- Base of a 10 kg six-wheeled robot; it also closes the body from below. 20 a year, dry floors.
- Datum: middle axle, centre line; x to the tail, mm.
- Body's inner face at this height: y ±150, x −202 to 251. No finger may pass the gap.
- Body screws, M4: (−50, ±124), (205, ±124), (−184, ±70).
- At x = −145, 0 and 145: M3 screws at x ±13, y ±109 and ±126; 16 mm lead holes at y ±56; M3 nuts at x ±34, y ±100.
- Battery nuts, M3: (72.5 ±38, ±14). Circuit-board standoffs for 5.4 mm holes: (72.5 ±38, ±82 and ±124).
- Sensor: M3 nuts (−184, ±17), 16 mm lead hole between. Key barrel, M16 with 14 mm flats: (−184, 36).
- Screwdriver access: (−178 and −108, ±125).
- Load: 157 N spread, resting on the outer axles.

A tray of 2 mm aluminium 5052-H32 carries everything: one laser-cut blank with two bends.

It is 442 mm long and 288 wide, with rounded corners. That leaves 5 to 7 mm to the body all round, too narrow for a finger.

Flat, the sheet would be too limp. Over the 290 mm between the outer axles, 157 N would sag it by 3.7 mm. A 15 mm sill bent up along each side raises its stiffness about nineteen times, and the sag falls to 0.2 mm. The sills run from x = −150 to 205, where the sides are straight, and 3 mm reliefs at their ends keep the bends from tearing.

Nuts and standoffs are pressed into 4.2 and 5.4 mm holes, because nobody can hold a loose nut inside the closed body. The M4 holes are 5.3 mm, for scatter in the body. The access holes are 8 mm, and the key barrel's hole has flats so that it can't turn.

The part in CadQuery (millimetres):

```python
"""Chassis. The tray that closes the body from below."""

import cadquery as cq

FRONT, TAIL, HALF_W = -207, 255, 160
NOSE_R, TAIL_R = 54, 46  # upright corners
PLAY = 0.3
TUB_POSTS = [(x, s * 124) for x in (-50, 205) for s in (-1, 1)]
NOSE_POSTS = [(-184, s * 70) for s in (-1, 1)]
CAP_X_SCREWS = (-178, -108)
CAP_Y_SCREWS = 125
CAP_SCREWS = [(x, s * CAP_Y_SCREWS) for x in CAP_X_SCREWS for s in (-1, 1)]
DRIVER_HOLE_D = 8
NECK_D, NECK_FLATS = 16, 14  # the key barrel is twisted, so its threaded neck has flats
AXLES = {"front": -145, "middle": 0, "rear": 145}
SIDES = {"left": -1, "right": 1}
MOTOR_Y = 137
BRACKET_SCREWS = [(s * 13, z) for z in (-11, -28) for s in (-1, 1)]  # x from the axle, and the distance outward from MOTOR_Y
POD_EAR_X = 34
POD_EAR_Y = 100
PLATE = 2
BEND_R = 2
CHASSIS_END = 10
RELIEF = 3
CHASSIS_HALF, SILL_H, SILL_FRONT, SILL_TAIL = 144, 15, -150, 205  # its upturned sills
GROMMET_Y = 56
GROMMET_D = 16
RANGER_X = -184
RANGER_HOLES = [(0, s * 17) for s in (-1, 1)]
RELEASE_AT = (RANGER_X, 36)
BAY_X = (AXLES["middle"] + AXLES["rear"]) / 2  # battery and drivers lie between these axles
CLAMP_SCREWS = [(s * 38, t * 14) for s in (-1, 1) for t in (-1, 1)]
M3_CLEAR = 3.4
CLINCH_D = 4.2
M4_WIDE = 5.3
DRIVER_Y = 103
STANDOFF_D = 5.4
DRIVER_HOLES = [(s * 38, t * 21) for s in (-1, 1) for t in (-1, 1)]


def double_d(at, height, play=0):
    """A threaded neck with two flats, or with this play, its hole."""
    neck = cq.Workplane("XY").center(*at).circle((NECK_D + play) / 2).extrude(height)
    flats = cq.Workplane("XY").center(*at).rect(NECK_FLATS + play, 2 * NECK_D).extrude(height)
    return neck.intersect(flats)


def plan(inset, end_inset, height):
    """The body seen from above, drawn in by inset."""
    return (
        cq.Workplane("XY")
        .center((FRONT + TAIL) / 2, 0)
        .rect(TAIL - FRONT - 2 * end_inset, 2 * (HALF_W - inset))
        .extrude(height)
        .edges("|Z and <X").fillet(NOSE_R - inset)
        .edges("|Z and >X").fillet(TAIL_R - inset)
    )


BEAM_SCREWS = [(x, s * (MOTOR_Y + z)) for x, z in BRACKET_SCREWS for s in SIDES.values()]
BEAM_HOLES = [(M3_CLEAR, BEAM_SCREWS), (GROMMET_D, [(0, s * GROMMET_Y) for s in SIDES.values()])]
POD_NUTS = [(x + t * POD_EAR_X, s * POD_EAR_Y) for x in AXLES.values() for s in SIDES.values() for t in (-1, 1)]
CLAMP_NUTS = [(BAY_X + x, y) for x, y in CLAMP_SCREWS]
RANGER_NUTS = [(RANGER_X + x, y) for x, y in RANGER_HOLES]
STANDOFFS = [(BAY_X + x, s * DRIVER_Y + y) for s in SIDES.values() for x, y in DRIVER_HOLES]
CHASSIS_HOLES = [*[(d, [(axle + x, y) for axle in AXLES.values() for x, y in points]) for d, points in BEAM_HOLES],
                 (CLINCH_D, POD_NUTS + CLAMP_NUTS + RANGER_NUTS), (STANDOFF_D, STANDOFFS), (M4_WIDE, TUB_POSTS + NOSE_POSTS),
                 (DRIVER_HOLE_D, CAP_SCREWS), (GROMMET_D, [(RANGER_X, 0)])]


def chassis_deck():
    """The flat of the tray between its sills; it follows the skirt so closely that no finger passes."""
    reliefs = (
        cq.Workplane("XY")
        .pushPoints([((SILL_FRONT + SILL_TAIL) / 2, s * CHASSIS_HALF) for s in SIDES.values()])
        .rect(SILL_TAIL - SILL_FRONT + 2 * RELIEF, 2 * (PLATE + BEND_R + PLATE))
        .extrude(PLATE)
    )
    deck = plan(HALF_W - CHASSIS_HALF, CHASSIS_END, PLATE)
    return deck.cut(reliefs).cut(double_d(RELEASE_AT, PLATE, PLAY))


def channel(start, length, width, height, thickness):
    """A channel that stands on its back."""
    outside = (
        cq.Workplane("XY", origin=(start, 0, 0))
        .box(length, width, height, centered=(False, True, False))
        .edges("|X and <Z").fillet(BEND_R + thickness)
    )
    inside = (
        cq.Workplane("XY", origin=(start, 0, thickness))
        .box(length, width - 2 * thickness, height, centered=(False, True, False))
        .edges("|X and <Z").fillet(BEND_R)
    )
    return outside.cut(inside)


chassis = chassis_deck().union(channel(SILL_FRONT, SILL_TAIL - SILL_FRONT, 2 * CHASSIS_HALF, SILL_H, PLATE))
for d, points in CHASSIS_HOLES:
    chassis = chassis.cut(cq.Workplane("XY").pushPoints(points).circle(d / 2).extrude(PLATE))

result = chassis
```
